The shaft of a load-break switch turns through 76° in two steel plates 12.7 mm thick, thrown by a spring, and needs a plain bearing in each, 80 a year. A plate has a 40.2 mm seat, open to one side by a 32 mm slot through which the shaft is laid in, and M8 threads 38 mm above and below the axis; the journal is 29.94 mm, and the spring presses across the shaft with at most 2250 N. Measured from the front plate's outer face, a 45 mm shoulder of the shaft starts 14.25 mm inward and must not rub on steel, a 50 mm hub turns 10.5 mm outward, and two 32 mm posts stand on that face, 51 mm to one side of the axis and 36 mm above and below it.

A shaft that is laid in sideways needs a bearing that slides on from its end and closes the seat behind it. The 40 mm spigot does this, being wider than the 32 mm slot, and a flange bolts it to the plate.

Bronze CuSn12 runs well on a steel journal at slow, short turns. Over a bore 24 mm long the pressure is only 2250 / (30 × 24) = 3.1 MPa. The 30 mm bore leaves 0.06 mm for the shaft to turn.

The spigot is 14 mm long, so it stands 1.3 mm out of the plate, and the shaft's shoulder runs on bronze with 0.25 mm of play. The flange, 10 mm thick, keeps 0.5 mm from the hub.

The flange is an upright oval of 46 × 100 mm. A round one of 100 mm would hit the posts, whose near sides are 46 mm from the axis; the oval passes them by 12 mm. An oval flange with a round spigot is milled, at 80 a year without a casting pattern.

The part in build123d (millimetres):

```python
"""Shaft bearing. Bronze, with an oval flange on z = 0 and a spigot in the plate."""

import math
from build123d import *

SHAFT_D = 30
BEARING_D, BEARING_L, BEARING_W, BEARING_T, BEARING_BOLTS = 40, 14, 46, 10, 76
X, Y, Z = Vector(1, 0, 0), Vector(0, 1, 0), Vector(0, 0, 1)
UP = (Align.CENTER, Align.CENTER, Align.MIN)


def plan(z=0):
    """Sketch plane in x and y."""
    return Plane.XY.offset(z)


def at(point, axis=Z, x_dir=None):
    """A place whose z points along axis."""
    return Location(Plane(point, x_dir or (Y if abs(axis.X) > 0.5 else X), axis))


def corners(size, centre=(0, 0)):
    return [(centre[0] + i * size[0] / 2, centre[1] + j * size[1] / 2) for i in (-1, 1) for j in (-1, 1)]


def boss(d, points, way, length, mode=Mode.ADD):
    with Locations(*(at(p, way) for p in points)):
        Cylinder(d / 2, length, align=UP, mode=mode)


def holes(d, points, way, depth):
    boss(d, points, way, depth, Mode.SUBTRACT)


def rounded_edges(points):
    """Lines and arcs round a closed outline of (u, v) or (u, v, radius)."""
    turns = []
    for before, here, after in zip(points[-1:] + points[:-1], points, points[1:] + points[:1]):
        p = Vector(*here[:2])
        if len(here) < 3:
            turns.append((p, None, p))
            continue
        a, b = ((Vector(*q[:2]) - p).normalized() for q in (before, after))
        half = math.acos(a.dot(b)) / 2
        leg = here[2] / math.tan(half)
        turns.append((p + a * leg, p + (a + b).normalized() * (here[2] / math.sin(half) - here[2]), p + b * leg))
    for (start, middle, end), following in zip(turns, turns[1:] + turns[:1]):
        if middle is not None:
            yield Edge.make_three_point_arc(start, middle, end)
        if (following[0] - end).length > 1e-6:
            yield Edge.make_line(end, following[0])


def prism(plane, points, length, mode=Mode.ADD):
    """Extrudes an outline with rounded corners."""
    extrude(plane * Face(Wire(list(rounded_edges(points)))), length, dir=plane.z_dir, mode=mode)


def slab(plane, size, thick, centre=(0, 0), radius=3, mode=Mode.ADD):
    """Extrudes a rectangle with rounded corners."""
    a, b, c, d = corners(size, centre)
    prism(plane, [(*p, radius) for p in (a, c, d, b)], thick, mode)


with BuildPart() as bearing:
    slab(plan(), (BEARING_W, BEARING_BOLTS + 24), BEARING_T, radius=18)
    boss(BEARING_D, [(0, 0, 0)], -Z, BEARING_L)
    holes(SHAFT_D, [(0, 0, -BEARING_L)], Z, BEARING_L + BEARING_T)
    holes(9, [(0, s * BEARING_BOLTS / 2, 0) for s in (-1, 1)], Z, BEARING_T)

result = bearing.part
```
